- Closes the rear of a camera barrel, and carries the camera inside it.
- Datum: the barrel's axis, at its rear end.
- Barrel: round, 110 across, cut flat to 92 at both sides. A 1 mm rubber gasket of the same outline lies on its end and must be squeezed to 0.8.
- Four M3 studs come through from the front of the barrel, at 36.5 to each side and 24 above and below.
- Camera carrier: four M3 threads, at 18 to each side and 16 above and below, on rubber buffers. Turning its screws from outside aims the camera by 1°.
- Camera and carrier: about 0.45 kg, centred 90 ahead of the plate; bumps up to 5 g.
- Rain and sun. Two per robot, so 200 a year.

This is a lid that must stay flat, since four studs have to press a gasket evenly and the camera's aim rests on it. A plain plate of 6 mm aluminium 5052 does both. The laser cuts the outline, the eight 3.4 holes are drilled, and it is tumbled and powder-coated.

The outline repeats the barrel's, 110 across with flats at 92, so the edges line up and the gasket is covered everywhere.

The outer four holes take the studs, whose nuts sit outside on sealing washers. The inner four let the carrier's screws through, so the camera is aimed with the barrel closed.

A 5 g bump gives 0.45 × 9.81 × 5 = 22 N, 90 ahead: 2 Nm. On 92 × 6 that is 2,000 / 552 = 4 MPa. So stiffness sets the thickness, not strength.

There are no threads in the plate, and nothing to wear when it comes off for service.

The part in CadQuery (millimetres):

```python
"""Barrel back. Its origin is on the face that presses the gasket, 0.8 behind the barrel's end; z points forward along the barrel's axis, y up."""

import cadquery as cq

SIDES = (-1, 1)  # right, left
BARREL_W = 92
BARREL_R = 55
BARREL_PORTS = [(y * 36.5, z * 24) for y in SIDES for z in SIDES]
BACK_T = 6
SLED_SCREWS = [(y * 18, z * 16) for y in SIDES for z in SIDES]
CLEAR = {2: 2.4, 3: 3.4, 4: 4.5, 5: 5.5, 6: 6.6, 8: 9, 10: 11}


def flatted(r, width, z0, z1):
    plane = cq.Workplane("XY", origin=(0, 0, z0))
    flats = plane.rect(width, 2 * r + 2).extrude(z1 - z0)
    return plane.circle(r).extrude(z1 - z0).intersect(flats)


back = (
    flatted(BARREL_R, BARREL_W, -BACK_T, 0)
    .faces(">Z")
    .workplane(origin=(0, 0, 0))
    .pushPoints(BARREL_PORTS + SLED_SCREWS)
    .hole(CLEAR[3])
)

result = back
```
